Design the piece that a foot presses on an effects pedal, 12,000 a year. Heights are from the floor of the carrier below, which starts 9 mm ahead of the pad's axis. It comes up through a 29 x 25 mm window with 4 mm corner radii in a steel top, whose underside is at 10.5 mm and upper face at 12 mm, and it must stop there and again 2.5 mm lower, where it takes 500 N anywhere on its top. A greased well guides it: 12.8 mm bore at -19 mm, widening 0.6 degrees a side up to +9 mm, 17.6 mm outside. Side cheeks 29.6 mm apart keep it square. At rest, a return spring pushes up an 8 mm shim whose top is at 1.5 mm; on the shim sits a plunger head 6 mm across, and above it a 5.5 mm spring that ends at 12 mm. A rubber tread of 25 x 21 x 1 mm goes on top.

One ABS moulding does the guiding, stopping and spring seating, and 12,000 a year pay for its mould.

- The skirt is 8 mm high, which is 10.5 less the 2.5 mm stroke. Its upper step reaches about 1.9 mm under the window's edge all round and stops the rise; its lower rim lands on the carrier and takes the 500 N, though its front 7.5 mm overhangs.
- The stem is 12.5 mm at its end and reaches 18.5 mm below the skirt, so it stays 0.5 mm off the well's floor. It has the well's own 0.6 degrees of draft, which keeps the radial play near 0.16 to 0.18 mm along its length and the tilt under 1 degree.
- The bore steps from 8.4 mm to about 6.6 mm: the shim seats on the step, and the plunger's head runs above it.
- Walls are mostly 2 to 3 mm.
- A recess 0.5 mm deep locates the tread and guards its edge.

The part in CadQuery (millimetres):

```python
"""Pad. Stepped cap: the step stops its rise, the skirt its fall, and the long stem keeps it level.

Z = 0 is the skirt's lower rim: 2.5 mm above the carrier's floor at rest, and on it when pressed.
"""

import cadquery as cq

HEIGHT = 47
SHEET = 1.5
SEAM = 0.5
FOOT_H = 3.5
TOP = FOOT_H + HEIGHT
CEILING = TOP - SHEET
STROKE = 2.5
PAD_L, PAD_W, PAD_R, PAD_PROUD, PAD_WALL, PAD_ROOF, PLAY = 28, 24, 3.5, 3.2, 2.5, 3.2, 0.3
TREAD = (25, 21)
TREAD_R = 2
TREAD_SINK = 0.5
STEM_D = 12.5
LEAD_IN = 0.6
DRAFT = 0.6
WELL_DEPTH = 19
HEAD_D = 6
HEAD_H = 1.5
PIN_PLAY = 0.2
SHIM_D = 8
INNER_L = 9
STANDOFF_L = 12
DECK = TOP - STANDOFF_L  # the carrier's floor, 12 mm below the steel top's upper face
DROP = CEILING - DECK
SKIRT_H = DROP - STROKE
PAD_H, STEM_L = SKIRT_H + SHEET + PAD_PROUD, WELL_DEPTH - SEAM
SEAT = PAD_H - PAD_ROOF - INNER_L - HEAD_H  # in the stem, for the shim that keeps the plunger

shelf, roof = SKIRT_H - PAD_WALL, PAD_H - PAD_ROOF


def rounded_block(length, width, radius, z, height, taper=0):
    outline = cq.Sketch().rect(length, width).vertices().fillet(radius)
    return cq.Workplane("XY", origin=(0, 0, z)).placeSketch(outline).extrude(height, taper=taper)


def edges_at(z):
    return cq.selectors.BoxSelector((-PAD_L, -PAD_L, z - 0.01), (PAD_L, PAD_L, z + 0.01))


pad = rounded_block(PAD_L + 2 * PAD_WALL, PAD_W + 2 * PAD_WALL, PAD_R + PAD_WALL, 0, SKIRT_H, taper=1)
pad = pad.union(rounded_block(PAD_L, PAD_W, PAD_R, SKIRT_H, PAD_H - SKIRT_H, taper=1))
pad = pad.faces(">Z").edges().fillet(0.8)
pad = pad.cut(rounded_block(TREAD[0] + PLAY, TREAD[1] + PLAY, TREAD_R, PAD_H - TREAD_SINK, TREAD_SINK))

pad = pad.cut(rounded_block(PAD_L, PAD_W, PAD_R, 0, shelf, taper=1))
pad = pad.edges(edges_at(shelf)).fillet(0.6)
pad = pad.cut(
    rounded_block(PAD_L - 2 * PAD_WALL, PAD_W - 2 * PAD_WALL, PAD_R - 2, shelf, roof - shelf, taper=1)
)

stem = cq.Workplane("XY", origin=(0, 0, -STEM_L)).circle(STEM_D / 2).extrude(STEM_L + roof, taper=-DRAFT)
pad = pad.union(stem)
pad = pad.edges(edges_at(roof)).fillet(0.6)
pad = pad.faces("<Z").edges().chamfer(LEAD_IN)

# for the shim and the return spring
pad = pad.cut(
    cq.Workplane("XY", origin=(0, 0, SEAT))
    .workplane(invert=True)
    .circle(SHIM_D / 2 + PIN_PLAY)
    .extrude(SEAT + STEM_L, taper=-DRAFT)
)
# for the plunger's head and the inner spring
pad = pad.cut(
    cq.Workplane("XY", origin=(0, 0, roof))
    .workplane(invert=True)
    .circle(HEAD_D / 2 + PIN_PLAY)
    .extrude(roof - SEAT, taper=-DRAFT)
)

result = pad
```
